A trolley hangs from two guide rails under a welded tube arm. Welding leaves the arm's underside too uneven for the rails, so each needs a true seat. 40 a year.

- Each rail is 1,840 mm long and 23 mm wide, and runs 55 mm from the arm's centre line.
- It is held by M6 screws every 60 mm, the first 20 mm from each end. They reach 7 mm past the rail's seat.
- The arm is S235 tube, 160 mm wide with a 4 mm wall.
- A guide block can pull down on the rail with up to 3.5 kN.
- The shop cannot mill this length. Its long grinder removes 0.5 mm at most.
- Both seats must end up in one plane.

The seat has to be made true after welding, and grinding is the only way at this length. So the pad is a plain S235 flat bar, 40 x 10 mm, sawn to the rail's length and stitched to the arm. It is then pressed true, and both pads are ground together to 9.5 mm. With only 0.5 mm to take off, the pressing has to do most of the work.

A width of 40 mm leaves 8.5 mm beside the rail on each edge, so the weld stays clear of it.

The 31 holes are drilled and tapped M6 after grinding, so welding cannot pull them out of line. The screws use 7 mm of the 9.5 mm thread and never touch the arm's thin wall. If one screw took a block's whole 3.5 kN, that is still well below an M6 screw's usual preload of about 9 kN.

The part in FreeCAD (millimetres):

```python
"""Travel pad, drawn upside down: z = 0 lies against the arm's underside, and the rail sits on the top face. x runs along the rail from the pad's middle."""

import FreeCAD as App
import Part
from FreeCAD import Vector


def row(count, pitch, middle=0):
    return [middle + (k - (count - 1) / 2) * pitch for k in range(count)]


GUIDE_SCREW = 6
GUIDE_PITCH = 60
RAIL_END = 20
PAD_BAR = 10
PAD_STOCK = 0.5
TRAVEL_PAD_W = 40
PAD_T = PAD_BAR - PAD_STOCK
TRAVEL_RAIL_L = 1840


def rail_holes(pitch, length):
    return row(round((length - 2 * RAIL_END) / pitch) + 1, pitch)


width = TRAVEL_PAD_W
length = TRAVEL_RAIL_L

strip = Part.makeBox(length, width, PAD_T, Vector(-length / 2, -width / 2, 0))
holes = [Part.makeCylinder(GUIDE_SCREW / 2, PAD_T, Vector(x, 0, 0)) for x in rail_holes(GUIDE_PITCH, length)]

result = strip.cut(Part.makeCompound(holes))
Part.show(result)
```
